When a drone's arm is unlocked for folding, this vertical pin alone carries it: about 1.2 kg, which bends the joint with roughly 5 N m, while the arm swings through 112° several times a day, outdoors. The pin drops from above through a fork 46 mm high with 6.0 mm bores, whose two ears are each 13 mm thick, and through the 6 mm bore of the arm's knuckle between them; a DIN 6799 size 5 clip holds it below, and 720 are needed a year.

With the ears' centres 33 mm apart, 5 N m becomes about 150 N at each ear. Even over half that span it bends the pin to no more than 150 N × 16.5 mm / 21 mm³ = 120 MPa, so wear and corrosion decide the material. I use 420 stainless steel, turned, hardened and then ground on the shank.

The shank is 5.96 mm, which leaves 0.04 mm in the bores: free to turn, with little droop at the end of a long arm. A head 10 mm across and 3 mm high stops the pin from above. Under it, a relief 1.5 mm long and 0.2 mm deep lets the grinding wheel run out, so that the head seats flat.

The clip's groove is 5 mm in diameter and 0.75 mm wide, and starts 46.3 mm under the head. That gives 0.35 mm of end play over the fork: 0.3 mm from the fork to the groove, and 0.05 mm that the 0.7 mm thick clip has in the groove. The shank ends 1.45 mm beyond the groove, with a 0.5 mm chamfer to find the three bores.

The part in FreeCAD (millimetres):

```python
"""Hinge pin."""

import FreeCAD as App
import Part
from FreeCAD import Vector

LEAD = 0.5  # lead-in chamfers
END_PLAY = 0.3
BLOCK_H = 46
PIN_D, PIN_HEAD, PIN_PLAY, PIN_RELIEF = 6, (10, 3), 0.04, (1.5, 0.2)


def spun(points):
    """The half section of a round piece, from (radius, z) points."""
    corners = [Vector(x, 0, z) for x, z in points]
    return Part.Face(Part.makePolygon(corners + corners[:1]))


PIN_GROOVE = (5, 0.75, BLOCK_H + END_PLAY)  # for a DIN 6799 clip: diameter, width, distance under the head
PIN_L = BLOCK_H + 2.5

r, head, (d, width, at) = (PIN_D - PIN_PLAY) / 2, PIN_HEAD[0] / 2, PIN_GROOVE
neck, relief = r - PIN_RELIEF[1], -PIN_RELIEF[0]
p = spun([(0, PIN_HEAD[1]), (head - 1, PIN_HEAD[1]), (head, PIN_HEAD[1] - 1), (head, 0), (neck, 0), (neck, relief), (r, relief), (r, -at), (d / 2, -at), (d / 2, -at - width),
          (r, -at - width), (r, LEAD - PIN_L), (r - LEAD, -PIN_L), (0, -PIN_L)]).revolve(Vector(0, 0, 0), Vector(0, 0, 1), 360)

result = p
Part.show(result)
```
